Close the back of a lobby robot's torso, 500 a year. Heights are from the floor, y rearward from the base's middle. A front shell ends on a plane leaning back 9.5° through y = −81 at 885 mm; it is 512 mm wide low down, 480 at the shoulders, and its top is at 1,299. Strips glued inside it reach 26 mm past that plane, 0.2 mm inside a 3 mm wall; their five M4 threads a side lie 11 mm behind the plane, 145 mm apart from 518 up, placed to 0.5 mm. Two rails at y = 80 have M4 threads at x = ±72, 612 and 1,088 mm high; between them sits a 220 by 450 mm hatch, centred at 850. The waist band's top rises 23° rearward from 407 at y = −260, with guides 369.4 mm apart outside, posts and leads between. A 22 mm stop button sits at 1,150. Shoulder hubs of 50 mm with 72 mm rings cross the seam at 1,168. Above them stands the collar, from 1,216 up: 206 mm wide, round in front about y = −20 and flat behind at y = 50.

A shell this tall, at this volume, is vacuum formed in ABS rather than injection moulded; it is then routed, drilled in a jig and painted. The walls are 3 mm nominal and the flanks curve inward from the seam, which gives the draft. A formed wall varies, so its inside is routed to 3 mm where the strips lie.

The back is upright and flat at y = 83, so its inside lies on the rails and a flat hatch fits. The hatch opening leaves 1 mm all round.

The lower end closes with a floor parallel to the band. A 370 mm wide opening in it lets posts and leads through and fits over the guides with 0.3 mm a side. The shell slides on down the slope.

The ten seam holes are 5.5 mm for M4 screws, because the threads may be half a millimetre out. The shoulder notches are 63 mm wide: wider than the hubs, but covered by their rings. A 22.3 mm hole takes the stop button.

CAD program (CadQuery, mm):

```python
"""Torso rear, built on the seam plane: x across, s up the plane, n forward out of it.

The origin lies at y = -81, 885 mm above the floor; the plane leans back 9.5 degrees.
"""

import math
import cadquery as cq


def sin(degrees):
    return math.sin(math.radians(degrees))


def cos(degrees):
    return math.cos(math.radians(degrees))


def mirrored(*points):
    """Each point on the left and on the right."""
    return [(side * x, y) for side in SIDES for x, y in points]


SIDES = (1, -1)
CLEAR = {2.5: 2.9, 3: 3.4, 4: 4.5, 5: 5.5, 6: 6.6, 8: 9}  # clearance holes, ISO 273 medium
WALL = 3  # formed shells
BAND_Y = -260
BAND_Z = 381
BAND_SLOPE = 23
BAND_H = 24
BAND = cq.Plane((0, BAND_Y, BAND_Z), (1, 0, 0), (0, -sin(BAND_SLOPE), cos(BAND_SLOPE)))
WAIST_OPENING_W = 370
WAIST_OPENING_L = 240
WAIST_OPENING_Y = -85
LEAN = 9.5
TORSO = cq.Plane((0, -81, 885), (1, 0, 0), (0, -cos(LEAN), sin(LEAN)))
TORSO_TOP, SHOULDER_R, FACE_R = 420, 58, 20
BACK_Y, BACK_TOP, BACK_FLAT, BACK_EDGE = 83, 345, 125, 6
TORSO_ROWS = [(-540, 256, 3.0), (-450, 256, 3.0), (-360, 255, 2.9), (-270, 252, 2.5), (-160, 247, 2.0),
              (-40, 243, 1.7), (80, 242, 1.7), (190, 241, 1.9), (290, 240, 2.1)]  # s, half width, fullness
TORSO_DRAFT, SEAM = 0.08, 0.5
STRIP_SCREWS_S, STRIP_SCREW_N = range(-370, 211, 145), -11
HATCH_W, HATCH_Z, HATCH_R, HATCH_GAP = 220, (625, 1075), 20, 1
RAIL_SCREW_X = 72
RAIL_SCREW_Z = 13
STOP_Z, STOP_HOLE = 1150, 22.3  # IEC 60947-5-1 mounting hole
NECK_Y = -20
COLLAR_R = 103
COLLAR_Z = 1216
COLLAR_GAP = 0.4
COLLAR_BACK, COLLAR_BACK_R = 70, 62
SHOULDER_Z = 1168
ARM_X = 255
HUB_L = 40
HUB_NOTCH_D = 63
POST_Y = -34

BACK = cq.Plane((0, BACK_Y, 0), (-1, 0, 0), (0, 1, 0))
SHELL_SCREWS = mirrored((RAIL_SCREW_X, HATCH_Z[0] - RAIL_SCREW_Z), (RAIL_SCREW_X, HATCH_Z[1] + RAIL_SCREW_Z))
INTO_TORSO = cq.Location(TORSO).inverse


def drill(plane, points, diameter, depth=12):
    """Pins for holes square to a plane, as deep to both sides of it."""
    return cq.Workplane(plane).workplane(offset=-depth).pushPoints(points).circle(diameter / 2).extrude(2 * depth)


def on_band(x, y, height=0):
    """A place on the waist band's sloping underside, or so high over it."""
    return cq.Location(BAND) * cq.Location((x, (y - BAND_Y) / cos(BAND_SLOPE), height))


def bulge(depth, fullness):
    """How much of a flank's width is left at this share of the shell's depth."""
    return (1 - TORSO_DRAFT) * (1 - depth ** fullness) ** (1 / fullness) + TORSO_DRAFT * (1 - depth)


def torso_section(turn, wall):
    """One outline of the torso shell, from the seam (turn 0) to the flat back (turn 90); under 0 it runs past the seam."""
    share, inset = sin(turn), wall * cos(turn * 0.95)

    def flank(fullness):
        return bulge(share, fullness) if turn >= 0 else 1 - share * 2 * TORSO_DRAFT

    top = BACK_TOP + (TORSO_TOP - BACK_TOP) * flank(2) - inset
    r = FACE_R + (SHOULDER_R - FACE_R) * flank(2) - inset
    rows = [(BACK_FLAT + (half - BACK_FLAT) * flank(full) - inset, s) for s, half, full in TORSO_ROWS]
    rows[0] = (rows[0][0], rows[0][1] + wall + 12 * share)  # the end that is trimmed off has draft too

    def point(x, s):
        deep = (TORSO.origin.y + s * sin(LEAN) + wall - BACK_Y) / cos(LEAN)
        return cq.Vector(x, s, share * deep)

    x, sag = rows[-1][0], r * (1 - cos(45))
    edges = [
        cq.Edge.makeLine(point(x - r, top), point(r - x, top)),
        cq.Edge.makeLine(point(*rows[0]), point(-rows[0][0], rows[0][1])),
    ]
    for side in SIDES:
        points = [point(side * a, s) for a, s in rows[:-1]] + [point(side * x, top - r)]
        edges.append(cq.Edge.makeSpline(points, parameters=list(range(len(rows)))))
        edges.append(cq.Edge.makeThreePointArc(
            point(side * x, top - r), point(side * (x - sag), top - sag), point(side * (x - r), top)))
    return cq.Wire.assembleEdges(edges)


def torso_body(wall=0):
    """The rear half of the torso as a solid, in x, s, n. It is closed underneath by a floor on the band's slope."""
    loft = cq.Solid.makeLoft([torso_section(turn, wall) for turn in (-10, 0, 11, 22, 34, 46, 58, 69, 80, 90)])
    floor = cq.Plane(INTO_TORSO * on_band(0, BAND_Y, BAND_H + SEAM + wall))
    return (
        cq.Workplane(obj=loft)
        .cut(cq.Workplane(floor).rect(2000, 2000).extrude(-1000))
        .faces(cq.selectors.DirectionMinMaxSelector(floor.zDir, False))
        .edges("not >Z")
        .fillet(BACK_EDGE - wall)
    )


def collar_notch():
    """Round in front, flatter behind; about the neck's axis."""
    r, back, corner = COLLAR_R + COLLAR_GAP, COLLAR_BACK + COLLAR_GAP, COLLAR_BACK_R + COLLAR_GAP
    return (
        cq.Workplane("XY", origin=(0, NECK_Y, COLLAR_Z - 20))
        .moveTo(-r, 0)
        .threePointArc((0, -r), (r, 0))
        .lineTo(r, back - corner)
        .tangentArcPoint((r - corner, back), relative=False)
        .lineTo(corner - r, back)
        .tangentArcPoint((-r, back - corner), relative=False)
        .close()
        .extrude(150)
    )


def hub_notches():
    """Openings on the seam for both shoulder hubs."""
    return (
        cq.Workplane("YZ", origin=(-ARM_X, 0, 0))
        .center(POST_Y - HUB_L / 2, SHOULDER_Z)
        .slot2D(HUB_L + HUB_NOTCH_D, HUB_NOTCH_D)
        .extrude(2 * ARM_X)
    )


def seam_screw(body, side, s):
    """A place along the shell's edge, on its outer skin and square to it."""
    start = cq.Vector(0, s, STRIP_SCREW_N)
    line = cq.Edge.makeLine(start, start + cq.Vector(side * 400, 0, 0))
    hit = max(line.intersect(body).Vertices(), key=lambda vertex: side * vertex.X).Center()
    skin = body.facesIntersectedByLine(start, cq.Vector(side, 0, 0), direction="AlongAxis")[-1]
    return cq.Plane(hit, normal=skin.normalAt(hit))


def hatch_opening():
    return (
        cq.Workplane("XY", origin=(0, sum(HATCH_Z) / 2, 0))
        .box(HATCH_W + 2 * HATCH_GAP, HATCH_Z[1] - HATCH_Z[0] + 2 * HATCH_GAP, 4 * WALL)
        .edges("|Z")
        .fillet(HATCH_R + HATCH_GAP)
    )


def floor_opening():
    """The opening in the rear shell's floor, in x and s."""
    edge = INTO_TORSO * on_band(0, WAIST_OPENING_Y + WAIST_OPENING_L / 2, BAND_H)
    top = edge.toTuple()[0][1]
    return (
        cq.Workplane("XY", origin=(0, top - 70, -150))
        .box(WAIST_OPENING_W, 140, 300)
        .edges("|Z")
        .fillet(15)
    )


back = INTO_TORSO * cq.Location(BACK)
body = torso_body()
shell = (
    body
    .cut(cq.Workplane("XY", origin=(0, 0, -SEAM / 2)).rect(2000, 2000).extrude(500))
    .cut(torso_body(WALL))
    .cut(hatch_opening().val().moved(back))
    .cut(floor_opening())
    .cut(drill(cq.Plane(back), SHELL_SCREWS, CLEAR[4]))
    .cut(drill(cq.Plane(back), [(0, STOP_Z)], STOP_HOLE))
)
for side in SIDES:
    for s in STRIP_SCREWS_S:
        shell = shell.cut(drill(seam_screw(body.val(), side, s), [(0, 0)], CLEAR[5], 6))  # a size up, for the strips' place
shell = shell.cut(collar_notch().val().moved(INTO_TORSO)).cut(hub_notches().val().moved(INTO_TORSO))

result = shell
```
